On a welding torch's bent neck, a brass collar at welding voltage ends 4 mm before a stainless outer tube that must stay dead, and this part bridges the gap and keeps the tube from sliding. Collar and tube are both 18 mm in diameter; measured from the collar's end, the tube begins at +4 mm, and a live union nut, 35 mm across, ends at -7 mm. It sits in the torch's warmth and spatter, gets knocked now and then, and 600 are needed a year.

The part must insulate, grip two tubes and stand some heat. Glass-filled nylon does all three, and at 600 a year it is turned from rod, as a mould would not pay.

An 18.1 mm bore slides over both tubes. It goes on before the neck is bent: to pass the bend, of 110 mm radius, a sleeve this long would need 0.6 mm of play, and it has 0.1 mm. The sleeve runs from -6 to +17 mm, so it covers 6 mm of the collar and 13 mm of the outer tube and stops 1 mm short of the nut.

On the live side it is glued, because a screw there would bring the voltage to the surface. On the dead side one M4 screw clamps the tube, at +13 mm. That keeps the screw 11 mm from the collar inside, and its head some 16 mm from the nut along the outside.

The outside is 31 mm over the joint and 34 mm at the screw, where the wall grows to 8 mm to give the thread more length in plastic.

The part in build123d (millimetres):

```python
"""Neck sleeve. Bridges the 4 mm between the live collar and the dead outer tube.

z runs along the neck toward the outer tube; the collar's end lies at z = 190.
"""

from build123d import *

NECK_D = 18


def facing(way, x=0, y=0, z=0):
    """A place whose z points the given way."""
    normal = [(1 if way[0] == "+" else -1) * (way[1] == name) for name in "XYZ"]
    return Plane((x, y, z), x_dir=(0, 1, 0) if way[1] == "X" else (1, 0, 0), z_dir=normal).location


HERE = Location()


def turned(profile, places=(HERE,), mode=Mode.ADD):
    """Revolves a profile of (diameter, z) corners; a third number chamfers that corner."""
    corners, points = [Vector(p[0] / 2, p[1]) for p in profile], []
    for k, p in enumerate(profile):
        here, others = corners[k], (corners[k - 1], corners[(k + 1) % len(corners)])
        points += [here + (o - here).normalized() * p[2] for o in others] if len(p) > 2 else [here]
    with BuildPart(mode=Mode.PRIVATE) as feature:
        with BuildSketch(Plane.XZ):
            Polygon(*points, align=None)
        revolve(axis=Axis.Z)
    add([p * feature.part for p in places], mode=mode)


def bored(places, d, depth, above=0, lead=0):
    """Flat-bottomed or through holes, going down from each place."""
    mouth = [(d, -lead), (d + 2 * lead, 0)] if lead else [(d, above)]
    turned([(0, -depth), (d, -depth), *mouth, (0, above)], places, Mode.SUBTRACT)


SLEEVE_SCREW = facing("+Y", 0, 17, 203)

with BuildPart() as sleeve:
    turned([(NECK_D + 0.1, 184, 0.5), (31, 184, 1), (31, 198), (34, 199), (34, 207, 1), (NECK_D + 0.1, 207, 0.5)])
    bored([SLEEVE_SCREW], 4, 10, 1)

result = sleeve.part
```
